A mobile robot carries its battery under its base plate, and this part holds it there. The customer changes batteries himself, from below.

Datum: floor under the body's middle; x across, y rearward, z up.

- Battery: 151 (x) x 94 (y) x 65 high, edges rounded 2.5, 0.95 kg, middle at (0, -49), underside at z 40. A foam pad above presses it down.
- Terminals: on its rear face at x -62, z 50.5 and 94.5, with push-on connectors 9 wide. These must stay free. A terminal cover, screwed under the base plate from y 2 rearward, shuts them in.
- Base plate: underside z 109, M4 threads at (±89, -54) and (±89, -29).
- Free room: y -102 to 2, and nothing below z 30.
- Load: van transport; allow five times the battery's weight, 47 N.
- 60 a year.

The battery has to drop out downward, so the part is a hanging channel with two outward flanges, and four M4 screws release it once the terminal cover and the connectors are off. It is laser-cut from 2 mm 5052 aluminium and folded. Flanges and lips are bent first, then the walls.

The channel is 58 mm wide and holds the battery lengthwise, with 1.5 mm free at each end. Two lips, folded up 17 mm from the floor, hold it fore and aft with the same play.

The lips are only 100 mm long. The lower connector's edge is at x -57.5 and sits at lip height; the lip ends at x -50, so it passes 7.5 mm clear.

With 47 N spread over the 156 mm floor, the bending moment is 47 × 156 / 8 = 917 N mm. On 58 × 2² / 6 = 39 mm³ that gives 24 N/mm², low for this sheet. The pad's push comes on top: even 200 N of it would bring 125 N/mm², still under the 160 N/mm² that 5052-H32 bears before it yields. The underside lies at z 38.

The model, in CadQuery:

```python
"""Battery tray."""

import cadquery as cq

BASE_T = 3
BASE_TOP = 112
BASE_Z = BASE_TOP - BASE_T
BATTERY_L, BATTERY_W, BATTERY_H, BATTERY_Y, PAD_T = 151, 94, 65, -49, 6  # the standard 7 Ah case, on its side
BATTERY_Z = BASE_Z - 2 * PAD_T / 3 - BATTERY_H
TRAY_T, TRAY_W, TRAY_LIP_W, TRAY_LIP_H, TRAY_SCREW_X, TRAY_SCREWS_Y = 2, 58, 100, 18, 89, (-54, -29)


def both(*points):
    """Each point, and its mirror image on the left."""
    return [(side * p[0], *p[1:]) for p in points for side in (-1, 1)]


CLEAR = {3: 3.4, 4: 4.5, 8: 9}
TRAY_SCREWS = both(*[(TRAY_SCREW_X, y) for y in TRAY_SCREWS_Y])
INSIDE_R, OUTSIDE_R = TRAY_T, 2 * TRAY_T  # the usual inside radius is one thickness


def hat(flange, wall, top, floor, thickness):
    """The outline of a channel that hangs by two outward flanges; wall, top and floor are those of its middle."""
    t = thickness / 2
    right = [
        (wall + t, floor - t),
        (wall + t, top - t),
        (flange, top - t),
        (flange, top + t),
        (wall - t, top + t),
        (wall - t, floor + t),
    ]
    return right + [(-x, z) for x, z in reversed(right)]


floor, lip = BATTERY_Z - TRAY_T / 2, (BATTERY_W + TRAY_T) / 2 + 1.5
wall, top = (BATTERY_L + TRAY_T) / 2 + 1.5, BASE_Z - TRAY_T / 2


def at_bend(edge):
    return abs(edge.Center().x) < wall + TRAY_T


def inside_bend(edge):
    return at_bend(edge) and floor < edge.Center().z < top


def outside_bend(edge):
    return at_bend(edge) and not floor < edge.Center().z < top


channel = (
    cq.Workplane("XZ", origin=(0, BATTERY_Y, 0))
    .polyline(hat(TRAY_SCREW_X + 9, wall, top, floor, TRAY_T))
    .close()
    .extrude(TRAY_W / 2, both=True)
    .edges("|Y").filter(inside_bend).fillet(INSIDE_R)
    .edges("|Y").filter(outside_bend).fillet(OUTSIDE_R)
)

# the cross piece, with a lip at each end
lips = (
    cq.Workplane("XY", origin=(0, BATTERY_Y, floor - TRAY_T / 2))
    .box(TRAY_LIP_W, 2 * lip + TRAY_T, TRAY_LIP_H + TRAY_T / 2, centered=(True, True, False))
    .edges("|X and <Z").fillet(OUTSIDE_R)
)
lips_inside = (
    cq.Workplane("XY", origin=(0, BATTERY_Y, floor + TRAY_T / 2))
    .box(TRAY_LIP_W + 2, 2 * lip - TRAY_T, 2 * TRAY_LIP_H, centered=(True, True, False))
    .edges("|X and <Z").fillet(INSIDE_R)
)

screw_holes = (
    cq.Workplane("XY", origin=(0, 0, BASE_Z))
    .pushPoints(TRAY_SCREWS)
    .circle(CLEAR[4] / 2)
    .extrude(3 * TRAY_T / 2, both=True)
)

result = channel.union(lips.cut(lips_inside)).cut(screw_holes)
```
